- Upright at the back of a welding cart. With the corner post beside it, it carries a sheet on which a wire feeder hangs.
- Datum: shop floor and the cart's centreline.
- It stands on the bottom end rail, whose top is at 189 mm, and ends under the top rail, whose underside is at 813 mm. Both rails are 30 mm deep, front to back.
- Its centre is 210 mm right of the centreline; the corner post's is at 385 mm.
- The sheet lies flat on the rear faces of both posts, from 250 to 710 mm up.
- Load: allow 200 N for feeder, hoses and knocks, 100 mm behind the post's centre.
- Indoors, with dust and spatter. 150 a year.

The post fills the gap between the rails, so it is 813 − 189 = 624 mm long, cut square at both ends and welded to them.

I use 30 x 30 mm S235 tube. At 30 mm deep, it is flush with the rails front and back, and the sheet lies flat without packing. The wall is 2 mm. If this post took the whole load alone, it would see 200 N × 100 mm = 20 N·m. The section modulus is 1,890 mm³, so the stress is 11 MPa. The wall is therefore set by easy welding rather than strength.

There are no holes: the sheet is welded on and the feeder screws to the sheet. One saw cut at each end is all the work before welding. Powder coating follows with the finished frame.

The part in FreeCAD (millimetres):

```python
"""Rear post, upright along z. The origin is the centre of its lower end: 189 above the shop floor and 210 right of the cart's centreline."""

import FreeCAD as App
import Part
from FreeCAD import Vector

TABLE_TOP = 883
TABLE_T = 10
RIM_T = 10  # flat bar under the edge of the cart's table top, which is itself TABLE_T thick
TUBE, TUBE_WALL, TUBE_R, LOW_RAIL_H = 30, 2, 2.5, 40
SUPPORT_H = 20
FRAME_LOW = 149
RIM_LOW = TABLE_TOP - TABLE_T - RIM_T
FRAME_TOP = RIM_LOW - SUPPORT_H
FLOOR_TOP = FRAME_LOW + LOW_RAIL_H
RAIL_LOW = FRAME_TOP - TUBE
MID_POST_L = RAIL_LOW - FLOOR_TOP
length = MID_POST_L
high = TUBE


def rounded_bar(x, y, r):
    bar = Part.makeBox(x, y, length, Vector(-x / 2, -y / 2, 0))
    corners = [e for e in bar.Edges if abs(e.CenterOfMass.z - length / 2) < 0.001]
    return bar.makeFillet(r, corners)


outside = rounded_bar(TUBE, high, TUBE_R)
inside = rounded_bar(TUBE - 2 * TUBE_WALL, high - 2 * TUBE_WALL, TUBE_R - TUBE_WALL)
tube = outside.cut(inside)

result = tube
Part.show(result)
```
